Wanted: the outer cheek for the front wheel of a drum lifter, so that the axle is held at both ends. All positions are from the axle's centre.

- The wheel is 200 mm across and turns on a 20 mm sleeve, 62 mm long, clamped by an M12 bolt.
- Four more M12 bolts with the same sleeves join the cheek to the leg. Two are 88 mm each side and 80 above, two are 114 mm each side and 14 below.
- The leg has a level flange that passes under the cheek, with its top 42 mm below the axle.
- The cheek takes half the wheel's load, 1.35 kN upward, and knocks from door frames.
- One design should serve both sides of the machine. 400 a year, used indoors.

Five bolts in one plane call for a flat plate, and the load is light. On the axle bolt it is 1,350 N / (12 × 6 mm) = 19 MPa of bearing in a 6 mm plate. I use S235, laser-cut and painted, with no bends.

The outline follows the bolts: wide at the bottom, where they are 228 mm apart, and narrower at the top, where they are 176 mm apart. It is 264 mm wide at its foot and 196 mm at its top, with curved flanks and 10 mm radii on the top corners, which would otherwise catch. The foot is 35 mm below the axle, 7 mm clear of the leg's flange. The top is level with the top of the wheel.

The plate is symmetrical about the axle, so the same piece fits left and right. The holes are 13 mm, which gives the M12 bolts 1 mm of play for lining up five sleeves.

CAD program (CadQuery, mm):

```python
"""Wheel plate."""

import math

import cadquery as cq

PLATE = 6
FRAME_Z = 48
LEG_H = 152
WHEEL_D = 200
WHEEL_BOLTS = [(0, 0), (-88, 80), (88, 80), (-114, -14), (114, -14)]  # from the axle
NOSE_LOW, NOSE_HIGH, NOSE_R, NOSE_Z = 132, 98, 285, 65
AXLE_Z = WHEEL_D / 2
LEG_TOP = FRAME_Z + LEG_H


def nose_outline():
    """The wheel plate's outline, which the leg's nose repeats; x from the axle, y from the floor."""
    dx, dy = NOSE_LOW - NOSE_HIGH, LEG_TOP - NOSE_Z
    chord = math.hypot(dx, dy)
    sagitta = NOSE_R - math.sqrt(NOSE_R**2 - (chord / 2) ** 2)
    mid_x = (NOSE_LOW + NOSE_HIGH) / 2 + sagitta * dy / chord
    mid_y = (LEG_TOP + NOSE_Z) / 2 + sagitta * dx / chord
    return (
        cq.Workplane("XY")
        .moveTo(-NOSE_LOW, NOSE_Z)
        .lineTo(NOSE_LOW, NOSE_Z)
        .threePointArc((mid_x, mid_y), (NOSE_HIGH, LEG_TOP))
        .lineTo(-NOSE_HIGH, LEG_TOP)
        .threePointArc((-mid_x, mid_y), (-NOSE_LOW, NOSE_Z))
        .close()
    )


plate = nose_outline().extrude(PLATE).edges("|Z").edges(">Y").fillet(10)

bolt_holes = (
    cq.Workplane("XY", origin=(0, AXLE_Z, 0))
    .pushPoints(WHEEL_BOLTS)
    .circle(13 / 2)
    .extrude(PLATE)
)

result = plate.cut(bolt_holes)
```
